In a dancing toy, this piece turns a crank's rotation into 8 mm of up-and-down motion for the left arm and right leg. Datum: crank axis; x to the toy's left, z up, y rearward. Sizes at mid-stroke.

- Crank: 18 mm eccentric, throw 4, once a second.
- Guides: four fixed 4.5 mm posts at x ±18, z −6 and 22, with 6.4 mm shoulders that end at y −16.1.
- Leg: 5 mm pin along y at x −5.2, z −22.5, wandering 1.1 mm sideways.
- Arm: 3 mm pin along x, from x 25.7 to 32.9, at y −5.7, z 20.5. It swings ±45°, at most 50°, about an axis at y 0, and enters from behind, unseen, during assembly.
- To clear: the left leg's 5 mm pin, which crosses the flat part's space at x 5.2, z −22.5 and also moves 8 mm up and down, a third of a turn out of step; and four fixed bosses, 5.8 mm at x ±24, z −20 and 5.5 mm at x ±13.5, z −31.5.

The flat part has y −15.9 to −18.85 between moving neighbours. Working load is up to 6.6 N; a hand on the foot can put 75 N on the leg pin at the stroke's ends. 200,000 a year; greased.

The moving neighbours leave 2.95 mm and the posts' shoulders 2.75 mm, so the plate is 2.5 mm thick. Acetal slides well on the ABS posts. The crank and the arm's pin are acetal too, pairs that squeak and wear when dry, so both need the grease. Moulding gives slots and fork in one piece.

A cross slot 18.2 mm high takes the eccentric and lets it wander sideways. Four posts could bind, so only two diagonal slots guide closely, at 4.7 mm; the other two are 5.2 mm wide.

A tongue reaches down to the leg pin, whose slot allows 1.4 mm sideways. Under that slot 2.9 mm of height remains. As a bar 6.6 mm long, held at both ends, it bends at about 18 MPa under 75 N.

The arm's pin lies over 10 mm behind the plate. A deep web carries a 3.2 mm thick fork back to it, stiff in the direction of the drive. The fork's straight flanks run 2.5 mm past the pin at the ends of its normal swing, so it can't escape at 50°. Beyond them the mouth flares into a funnel that finds the pin during assembly.

CAD program (FreeCAD, mm):

```python
"""Left slider, at mid-stroke. Here z counts from the floor: the crank's axis, the brief's datum, is at z 78."""

import math
import FreeCAD as App
import Part
from FreeCAD import Vector

DRAFT = 0.6
BOSS = 4.4
SHOULDER_Z = 98.5
CRANK_AT = (0, 78)
THROW = 4
ECCENTRIC_D = 18
CRANK_PIN_D = 4
SLIDER_T = 2.5
SLIDER_Y = {1: -16.2, -1: -18.85}
GUIDE_X, GUIDE_Z, FORK_X, FORK_T = 18, (72, 100), 25.7, 3.2
DRIVE_PIN_D, LEVER_PIN_D, RUN = 3, 5, 0.2
ARM_SWING = 45
ARM_PIN_R = THROW / math.sin(math.radians(ARM_SWING))  # at mid-stroke the pin lies straight ahead of the axis
FORK_OVERRUN = 2.5  # the fork's straight flanks run on so far past the pin at the ends of the swing
HIP = (24, 58)
LEVER_L, LEVER_DROP = 19, 2.5  # at mid-stroke its pin lies so far under the hip
DIRECTION = {"x": Vector(1, 0, 0), "y": Vector(0, 1, 0), "z": Vector(0, 0, 1)}


def sin(degrees):
    return math.sin(math.radians(degrees))


def cos(degrees):
    return math.cos(math.radians(degrees))


def tan(degrees):
    return math.tan(math.radians(degrees))


def polar(centre, radius, angle):
    return centre[0] + radius * cos(angle), centre[1] + radius * sin(angle)


def bearing(a, b):
    return math.degrees(math.atan2(b[1] - a[1], b[0] - a[0]))


def spot(axis, u, v, t):
    """u, v are (y, z) for axis x, (x, z) for y and (x, y) for z; t lies along the axis."""
    return Vector(*{"x": (t, u, v), "y": (u, t, v), "z": (u, v, t)}[axis])


def rectangle(u0, u1, v0, v1):
    return [(u0, v0), (u1, v0), (u1, v1), (u0, v1)]


def contour(axis, points, t, radius=0, inset=0):
    """A closed outline of lines and corner arcs; a point's third number is its own radius."""
    if sum(a[0] * b[1] - b[0] * a[1] for a, b in zip(points, [*points[1:], points[0]])) < 0:
        points = points[::-1]
    corners = []
    for a, p, b in zip([points[-1], *points], points, [*points[1:], points[0]]):
        way = bearing(a, p)
        turn = (bearing(p, b) - way + 180) % 360 - 180
        r, inward = p[2] if len(p) > 2 else radius, way + turn / 2 + 90
        r = r and max(r - math.copysign(1, turn) * inset, 0.15)
        tip, reach = polar(p, inset / cos(turn / 2), inward), r * abs(tan(turn / 2))
        arc = [polar(tip, -reach, way), polar(tip, math.copysign(r / cos(turn / 2) - r, turn), inward), polar(tip, reach, way + turn)]
        corners.append([spot(axis, *q, t) for q in (arc if r else [tip])])
    edges = []
    for here, there in zip(corners, [*corners[1:], corners[0]]):
        if len(here) == 3:
            edges.append(Part.Arc(*here).toShape())
        edges.append(Part.LineSegment(here[-1], there[0]).toShape())
    return Part.Wire(edges)


def pad(axis, points, start, end, radius=0, draft=0, inset=0):
    """An outline extruded along an axis: true size at start, narrowing by the draft toward end."""
    first = contour(axis, points, start, radius, inset)
    if not draft:
        return Part.Face(first).extrude(DIRECTION[axis] * (end - start))
    return Part.makeLoft([first, contour(axis, points, end, radius, inset + abs(end - start) * tan(draft))], True, True)


def oblong(centre, separation, width, start, end, angle=0):
    """A round-ended slot along y, sized by the distance between its end centres and its width."""
    arcs = []
    for way in (angle, angle + 180):
        middle = polar(centre, separation / 2, way)
        arcs.append([spot("y", *polar(middle, width / 2, way + a), start) for a in (-90, 0, 90)])
    edges = []
    for here, there in zip(arcs, arcs[::-1]):
        edges += [Part.Arc(*here).toShape(), Part.LineSegment(here[-1], there[0]).toShape()]
    return Part.Face(Part.Wire(edges)).extrude(Vector(0, end - start, 0))


def lever_angle(slider_z):
    """How far the leg's lever points down, for that height of its slider."""
    return math.degrees(math.asin((LEVER_DROP - slider_z) / LEVER_L))


LEVER_PIN = polar(HIP, LEVER_L, 180 + lever_angle(0))
hand = 1

rear, z, (lower, upper) = SLIDER_Y[hand], CRANK_AT[1], GUIDE_Z
follower = (ECCENTRIC_D if hand > 0 else CRANK_PIN_D) + RUN
edge, ear, ring, (pin_x, pin_z) = GUIDE_X + 5, THROW + 5, LEVER_PIN_D / 2 + 3, LEVER_PIN
low, top, outer, web_foot = z - ECCENTRIC_D / 2 - 3.5, SHOULDER_Z + 4.4, FORK_X + FORK_T, lower + 6
ears = [[(side * x, v, r) for x, v, r in ((edge, upper + ear, 4.5), (GUIDE_X - 5, upper + ear, 4.5), (GUIDE_X - 5, upper - 4, 3))][::side] for side in (1, -1)]
outline = [(-pin_x - ring - 0.6, pin_z - ring, ring - 0.2), (0.5, pin_z - ring, ring - 0.2), (0.5, low, 1.5), (GUIDE_X - 7, low, 2), (GUIDE_X - 4, lower - ear, 2), (edge, lower - ear, 4.9),
           (edge, lower + 2, 2), (outer + 0.1, web_foot - 0.5), (outer + 0.1, top + 0.1, 0.6), (edge, top + 0.1, 0.6), *ears[0], *ears[1], (-edge, lower - ear, 4.9), (-pin_x - ring - 0.6, lower - ear, 2)]
slot, funnel = (DRIVE_PIN_D + RUN) / 2, FORK_OVERRUN - ARM_PIN_R * cos(ARM_SWING)
web = [(rear - 1, web_foot - 1), (rear + 2, web_foot - 1), (funnel + 2.6, SHOULDER_Z - 6), (funnel + 2.6, top + 1), (rear - 1, top + 1)]
# the mouth is a funnel: it gathers the arm's pin during assembly
mouth = [(funnel + 2.7, slot + 1.5), (funnel, slot), (-ARM_PIN_R - slot - 0.3, slot, 1), (-ARM_PIN_R - slot - 0.3, -slot, 1), (funnel, -slot), (funnel + 2.7, -slot - 3)]

plate = pad("y", [(hand * p[0], *p[1:]) for p in outline], rear, rear - SLIDER_T, 1)
through = (rear + 1, rear - SLIDER_T - 1)
slots = [oblong((0, z), 2 * THROW + 0.4, follower, *through)]
for side, play in ((hand, 0.3), (-hand, 0.8)):
    for centre in ((side * GUIDE_X, upper), (-side * GUIDE_X, lower)):
        slots.append(oblong(centre, 2 * THROW + 0.5 - play, BOSS + play, *through, angle=90))
slots.append(oblong((-hand * (pin_x + 0.4), pin_z), 1.4, LEVER_PIN_D + RUN, *through))
for hole in slots:
    plate = plate.cut(hole)

fork = pad("y", rectangle(hand * FORK_X, hand * outer, web_foot, top), rear - 0.4, funnel + 4, 0.6, DRAFT)
plate = plate.fuse(fork.common(pad("x", web, -40, 40)))
plate = plate.cut(pad("x", [(y, SHOULDER_Z + v, *r) for y, v, *r in mouth], -40, 40))

result = plate.removeSplitter()
Part.show(result)
```
